Design the cooling fan of a vacuum pump. It turns at 1430 rpm with the motor's coupling hub and blows air over the pump.

Datum: the hub's end face that looks at the motor, with z pointing away from the motor. The hub is 65 mm in diameter and reaches to z = 35. Its end face has three M5 threads on a 50 mm circle, round a 28 mm shaft. An M6 set screw enters the hub's side at z = 22 and must stay within reach. Air arrives from the motor side through a fixed ring with a 110 mm opening, whose face is at z = −3. Outside the fan is a fixed bore of 180 mm, and the air must pass between fan and bore to reach the pump behind.

The air is warm and may carry a little oil. The fan goes on from the motor end. Yearly need: 1,000.

At 1,000 a year a simple two-part mould pays, so the shape has to draw straight along the axis. Glass-filled nylon, PA6-GF30, stands the warm oily air. At 160 mm diameter the rim moves at only 12 m/s.

A 3 mm cup fits over the hub with 0.3 mm of radial play. Its floor has three 5.5 mm holes on the 50 mm circle, whose M5 screws centre the fan to within 0.25 mm, and a 38 mm opening for the shaft. From the cup's rim a 3 mm disc reaches out to 160 mm and leaves 10 mm to the fixed bore for the air.

Ten radial blades stand on the motor side of the disc, from 43 to 79 mm radius. They are 16 mm high and end 2 mm short of the fixed ring, so little air slips back. They are 2.4 mm thick at the root, with 1° of draft. The cup's walls taper too, and nothing is undercut.

The model, in build123d:

```python
"""Fan. A cup that is screwed to the coupling hub, with a disc whose radial blades run before the fixed ring's opening."""

from math import cos, radians, sin
from build123d import *

M5_CLEAR = 5.5
HUB_D = 65
FAN_D, FAN_T, FAN_CUP, FAN_BLADE, FAN_PCD, BLADES = 160, 3, 15, 16, 50, 10


def bolt_circle(d, count, start=45, x=0):
    angles = [radians(start + 360 * k / count) for k in range(count)]
    return [(x + d / 2 * cos(a), d / 2 * sin(a)) for a in angles]


def turned(profile):
    """A closed (radius, z) profile, revolved."""
    with BuildPart() as piece:
        with BuildSketch(Plane.XZ):
            Polygon(*profile, align=None)
        revolve(axis=Axis.Z)
    return piece.part


cup, t = HUB_D / 2 + 0.3, FAN_T
with BuildPart() as fan:
    add(turned([(19, -t), (cup + t, -t), (cup + t + 0.3, FAN_CUP), (FAN_D / 2, FAN_CUP), (FAN_D / 2, FAN_CUP + t),
                (cup + 0.3, FAN_CUP + t), (cup, 0), (19, 0)]))
    with BuildSketch(Plane((0, 0, FAN_CUP), z_dir=(0, 0, -1))):
        with PolarLocations(FAN_D / 2 - 19, BLADES, 180 / BLADES):
            Rectangle(36, 2.4)
    extrude(amount=FAN_BLADE, taper=1)
    with Locations(*bolt_circle(FAN_PCD, 3, 30)):
        Hole(M5_CLEAR / 2)

result = fan.part
```
